This piece joins a wing strut to the wing's main spar.

Datum: the spar's axis, a level aluminium tube 28.58 mm across with a 2.2 mm wall. The strut's eye is 12 mm wide and takes an M8 bolt that runs fore and aft. Its front face lies 30 mm behind the datum and 41 mm below it.

The wing's underside is about 28 mm below the datum. The piece comes through an opening there, 24 mm along the span, from 28 mm ahead of the datum to 32 mm behind it. Below the skin we also need a place for a 6 mm tie-down pin.

At 3 g the strut pulls with 2.1 kN: 1.9 kN toward the body, along the spar, and 0.84 kN down. It must not creep along the tube. It stands in rain. One per wing, 48 a year.

Most of the pull runs along the spar, so the piece must grip the tube and be locked to it. I use a closed ring, 39 mm across, which leaves 5.1 mm of metal round the tube. Its bore is 0.2 mm wider than the tube, so it is bonded on with epoxy, which fills that gap and grips. A 5 mm cross hole takes a pin through ring and spar. The pull along the spar alone shears it with 1,920 / 39 = 49 MPa. It runs fore and aft, at the spar's neutral axis.

The outline is laser-cut from 19.05 mm 6061-T6 plate, which passes the 24 mm opening and gives the ring length on the tube. The pull acts 41 mm below and 36 mm behind the axis and rocks the ring with 105 N·m; the bearing pressure peaks near 61 MPa.

The strut's bolt screws into a blind M8 thread, 15 mm deep, in the rear face. Ahead of it an ear hangs below the skin. A milled 7 mm slot makes it a fork, with a 6.6 mm hole for the tie-down pin. The hole's centre lies 9.7 mm below the slot's floor, which leaves 7 mm above the loaded pin for a 6 mm rope. With the hole 5 mm higher the ear would be shorter, but only 2 mm would be left there, and the rope couldn't pass over the pin.

The part in CadQuery (millimetres):

```python
"""Strut fitting. x runs aft from the leading edge of the wing panel, y up and z along the span; the spar's axis is at x = 100, y = 8.94."""

import math
import cadquery as cq

PITCH = {3: 0.5, 4: 0.7, 5: 0.8, 6: 1, 8: 1.25}
DIHEDRAL = 0.5
SPAR_Y = 100
SPAR_Z = 14
SPAR_D = 28.575
STRUT_X = 580
STRUT_TOP = (130, -32)  # rear face of the fitting and the bolt's height, in the panel
FITTING_W, FITTING_RING, FITTING_EAR, FITTING_SLOT = 19.05, 39, (86, -51), 7  # the ear's hole lies so low that a 6 mm rope passes over its pin
STRUT_BOLT = 8  # class 12.9: at 3 g each strut pulls with 2.1 kN


def tan(degrees):
    return math.tan(math.radians(degrees))


def tapped(place, d, depth):
    """A blind tapped hole from the place along -x, with the core drilled three pitches deeper."""
    core, deep = (d - PITCH[d]) / 2, depth + 3 * PITCH[d]
    return (
        cq.Workplane("XY", origin=place)
        .polyline([(0, 0), (-deep - 0.6 * core, 0), (-deep, core), (-depth, core), (-depth, d / 2), (0, d / 2)])
        .close()
        .revolve(360, (0, 0), (1, 0))
    )


def spar_z(x):
    """The spar is level, and the panel rises round it."""
    return SPAR_Z - x * tan(DIHEDRAL)


def cross_hole(at, d, reach=40):
    return cq.Workplane("YZ", origin=at).circle(d / 2).extrude(reach, both=True)


def fitting_body():
    """Round the spar, seen along it: x runs aft, y up."""
    (ear_y, ear_z), (back, bolt_z), z = FITTING_EAR, STRUT_TOP, spar_z(STRUT_X)
    body = (
        cq.Workplane("XY")
        .polyline([(SPAR_Y - 17, z), (ear_y - 11, -14), (ear_y - 11, ear_z - 10), (ear_y + 11, ear_z - 10), (ear_y + 11, bolt_z - 4), (back - 22, bolt_z - 9), (back, bolt_z - 9), (back, -16), (SPAR_Y + 17, z)])
        .close()
        .extrude(FITTING_W)
        .edges("|Z")
        .filter(lambda e: e.Center().y < -10)
        .fillet(6)
    )
    ring = cq.Workplane("XY").center(SPAR_Y, z).circle(FITTING_RING / 2).extrude(FITTING_W)
    return body.union(ring)


FITTING_FORK_TOP, FITTING_TAP = STRUT_TOP[1] - 9.3, 15
FITTING_BOLT = (*STRUT_TOP, FITTING_W / 2)

spar_hole = cq.Workplane("XY").center(SPAR_Y, spar_z(STRUT_X)).circle((SPAR_D + 0.2) / 2).extrude(FITTING_W)
ear_hole = cq.Workplane("XY").center(*FITTING_EAR).circle(6.6 / 2).extrude(FITTING_W)
# the fork takes a tie-down rope's pin
fork = cq.Workplane("XY", origin=(FITTING_EAR[0], FITTING_FORK_TOP - 20, FITTING_W / 2)).box(120, 40, FITTING_SLOT)

result = (
    fitting_body()
    .cut(spar_hole)
    .cut(ear_hole)
    .cut(fork)
    .cut(tapped(FITTING_BOLT, STRUT_BOLT, FITTING_TAP))
    .cut(cross_hole((SPAR_Y, spar_z(STRUT_X), FITTING_W / 2), 5))
)
```
